- Joins one end of a cart's push handle to the cart's steel frame.
- Datum: the cart's middle plane, measured outward; heights from the handle's centre line.
- Frame: a 38.1 mm square steel tube, 3 mm wall, with its outer side face at 139.
- Handle: flat aluminium bar, 38.1 tall and 15.9 thick. Its end runs inward to 170 and has M8 threads right through at 185 and 230.
- A cover's inside face lies at 264.5.
- Load: a helper leans with 200 N on the handle 215 mm behind the joint, shared by two such joints: 100 N down and 22 N m of twist each.
- Indoors, inside the cabinet. 200 a year.

Twist decides this part, since the helper's weight hangs 215 mm behind it. A plain piece of 9.53 mm S235 plate, 38.1 mm tall, sees about 22 N m / 0.98 cm³ = 22 MPa, far below yield. Bending from the 100 N adds only a few MPa.

It is laser cut, so outline and holes come in one step, then welded by its square end to the tube. Steel is chosen for that weld.

The beam runs from the tube to 244 mm, which leaves 20 mm to the cover. Its height equals the handle's, so the two lap with their edges in line. Two 9 mm holes at 185 and 230 mm clear the M8 screws and leave some play to align the handle. The outer corners are rounded by 5 mm.

CAD program (build123d, mm):

```python
"""Grip beam. Welded on a rear post. Two M8 screws at 18 N m clamp the grip's end flat on its bare back: that takes 200 N m to open, and a helper who leans gives 22."""

import math
from collections import namedtuple
from build123d import *

GRIP_TALL = 38.1
GRIP_SCREWS = (185, 230)
POST = 38.1
POST_X = 120
FLAT = 9.53  # thickness of the beam's plate
GRIP_BEAM = (POST_X + POST / 2, GRIP_SCREWS[1] + 14)  # from the post to its end
METRIC = {2: (0.4, 2.4, 1.5, 3.8), 2.5: (0.45, 2.9, 2, 4.5), 3: (0.5, 3.4, 2.5, 5.5), 4: (0.7, 4.5, 3, 7), 5: (0.8, 5.5, 4, 8.5),
          6: (1, 6.6, 5, 10), 8: (1.25, 9, 6, 13), 10: (1.5, 11, 8, 16), 12: (1.75, 13, 10, 18)}
DOWN = (0, 0, -1)


def outline(corners):
    """A face from corners (x, y) or (x, y, radius)."""
    points, ends, edges = [Vector(*c[:2]) for c in corners], [], []
    for k, corner in enumerate(corners):
        p, r = points[k], corner[2] if len(corner) > 2 else 0
        a, b = (points[k - 1] - p).normalized(), (points[(k + 1) % len(points)] - p).normalized()
        half = math.radians(a.get_angle(b)) / 2
        ends.append((p + a * (r / math.tan(half)), p + (a + b).normalized() * (r / math.sin(half) - r), p + b * (r / math.tan(half))) if r else (p, p, p))
    for k, (start, middle, end) in enumerate(ends):
        if (end - start).length > 1e-6:
            edges.append(Edge.make_three_point_arc(start, middle, end))
        if (ends[(k + 1) % len(ends)][0] - end).length > 1e-6:
            edges.append(Edge.make_line(end, ends[(k + 1) % len(ends)][0]))
    face = Face(Wire(edges))
    return face if face.normal_at().Z > 0 else -face


Bore = namedtuple("Bore", "at along d depth tap through seat sink")  # tap: the thread's pitch, or 0


def plain(at, along, d, depth, through=True, seat=None, sink=0):
    """A drilled hole; seat: diameter and depth of a counterbore; sink: diameter of a countersink."""
    return Bore(tuple(at), tuple(along), d, depth, 0, through, seat, sink)


def clear(at, along, m, depth, seat=0, sunk=None):
    """Clearance for a screw, with a counterbore so deep, or a countersink for a head that lies so far under the face."""
    return plain(at, along, METRIC[m][1], depth, seat=(METRIC[m][3] + 1, seat) if seat else None, sink=0 if sunk is None else 2.24 * m + 2 * sunk)


def drilled_depth(hole):
    """How deep the drill's full diameter goes: two pitches past a blind thread."""
    return hole.depth + (0 if hole.through else 2 * hole.tap)


def drill(holes):
    """Cuts these holes in the piece that is being built."""
    cutters = []
    for hole in holes:
        r, top, bottom = hole.d / 2, -0.2, hole.depth + 0.2 * hole.through
        mouth = [(hole.seat[0] / 2, top), (hole.seat[0] / 2, hole.seat[1]), (r, hole.seat[1])] if hole.seat else [(hole.sink / 2 - top, top), (r, hole.sink / 2 - r)] if hole.sink else [(r, top)]
        core = r - hole.tap / 2
        point = [(0, bottom)] if hole.through else [(core, bottom), (core, drilled_depth(hole))] * bool(hole.tap) + [(0, drilled_depth(hole) + 0.6 * core)]
        cutters.append(Plane(hole.at, z_dir=hole.along).location * Solid.revolve(Plane.XZ * outline([(0, top), *mouth, (r, bottom), *point]), 360, Axis.Z))
    add(cutters, mode=Mode.SUBTRACT)


def grip_beam_holes():
    return [clear((x, 0, FLAT), DOWN, 8, FLAT) for x in GRIP_SCREWS]


(root, end), half = GRIP_BEAM, GRIP_TALL / 2
with BuildPart() as beam:
    extrude(outline([(root, -half), (end, -half, 5), (end, half, 5), (root, half)]), FLAT)
    drill(grip_beam_holes())

result = beam.part
```
